Four of these tie the landing legs of a spraying drone together at its centre, so that a hard landing, which pulls about 260 N on each, can't spread them. Taking the machine's centre line and the mid-plane of two flat plates 12 mm apart as datum, the plates have a 3.4 mm hole 23 mm out, for a screw that carries a radar, and a 4.2 mm hole 36 mm out; the leg's axis is 308 mm out and 13 mm up, and its clamp offers a 12 mm socket that slopes up and outward at 16.2 degrees, from 36 to 14.5 mm short of that axis, and in which the end is glued. All four meet between the plates, at 79 and 101 degrees to each other, and the yearly need is 40,000, for use in rain and mud.

The inner end must lie flat between the plates and the outer end must enter a sloping socket. One bend of 16.2 degrees in a tube does both. A straight tube would need angled joints at both ends.

I take aluminium 6063-T6, 12 mm across with a 1 mm wall, bent to a radius of 30 mm and painted, except on the outer 21.5 mm, which are glued bare into the socket. The glue covers 810 mm² there, so the pull shears it with only 0.3 MPa. Under load, the line between the ends passes about 11 mm above the bend. That bends the tube there with 260 x 11 = 2.9 N m, or 33 MPa, which is low for this alloy.

The tube starts 12 mm from the centre, so the four ends don't touch. Holes of 3.4 and 4.2 mm are drilled upright at 23 and 36 mm. At the larger one 26 mm² of metal remains, so the pull gives 10 MPa. The thin wall would crush under a tightened bolt, so this end needs a plug in its bore.

The model, in OpenSCAD:

```openscad
// Strut. The machine's centre line is the z axis, the mid-plane of the plates lies at z = 218, and x points outward along the strut.

$fn = 96;
eps = 0.01;

CLEAR_3 = 3.4;  // clearance drill
FLOOR_Z = 452;
// a corner of the landing skids, and the top of a leg
SKID_X = 229;
SKID_Y = 290;
SKID_Z = 19;
LEG_TOP = [160, 184];

STRUT_D = 12;
STRUT_WALL = 1;
STRUT_Z = 218;
STRUT_START = 12;
STRUT_SEAT = 14.5;
STRUT_DROP = 230;
STRUT_BEND = 30;
STRUT_SCREW_R = 23;
STRUT_BOLT_R = 36;
STRUT_HOLES = [[CLEAR_3, STRUT_SCREW_R], [4.2, STRUT_BOLT_R]];

function bearing(p) = atan2(p.y, p.x);

SPREAD = [SKID_X, SKID_Y] - LEG_TOP;
SPLAY = atan2(norm(SPREAD), FLOOR_Z - SKID_Z);

// Where the strut's axis meets the leg's, seen from above and in height
STRUT_END = LEG_TOP + STRUT_DROP * sin(SPLAY) * SPREAD / norm(SPREAD);
STRUT_END_Z = FLOOR_Z - STRUT_DROP * cos(SPLAY);

// Level above the radar, then up a little to meet the leg squarely
STRUT_RISE = atan(tan(SPLAY) * cos(bearing(SPREAD) - bearing(STRUT_END)));
corner_x = norm(STRUT_END) - (STRUT_END_Z - STRUT_Z) / tan(STRUT_RISE);
end_x = norm(STRUT_END) - STRUT_SEAT * cos(STRUT_RISE);
end_z = STRUT_END_Z - STRUT_SEAT * sin(STRUT_RISE);

bend_x = corner_x - STRUT_BEND * tan(STRUT_RISE / 2);  // start of the bend
bend_steps = 16;

// A round bar along the strut's path, longer by extra at both ends
module bent_bar(d, extra = 0) {
    // x, z and slope of each section
    stations = concat(
        [[STRUT_START - extra, STRUT_Z, 0]],
        [for (i = [0 : bend_steps])
            let (a = STRUT_RISE * i / bend_steps)
            [bend_x + STRUT_BEND * sin(a), STRUT_Z + STRUT_BEND * (1 - cos(a)), a]],
        [[end_x + extra * cos(STRUT_RISE), end_z + extra * sin(STRUT_RISE), STRUT_RISE]]
    );
    n = $fn;
    last = len(stations) - 1;
    points = [
        for (s = stations, i = [0 : n - 1])
            let (u = d / 2 * cos(360 * i / n), v = d / 2 * sin(360 * i / n))
            [s[0] - u * sin(s[2]), v, s[1] + u * cos(s[2])]
    ];
    sides = [
        for (j = [0 : last - 1], i = [0 : n - 1])
            let (k = (i + 1) % n)
            [(j + 1) * n + k, (j + 1) * n + i, j * n + i, j * n + k]
    ];
    caps = [
        [for (i = [n - 1 : -1 : 0]) i],
        [for (i = [0 : n - 1]) last * n + i]
    ];
    polyhedron(points = points, faces = concat(sides, caps), convexity = 4);
}

difference() {
    bent_bar(STRUT_D);
    bent_bar(STRUT_D - 2 * STRUT_WALL, eps);
    for (hole = STRUT_HOLES)
        translate([hole[1], 0, STRUT_Z])
            cylinder(d = hole[0], h = 20, center = true);
}
```
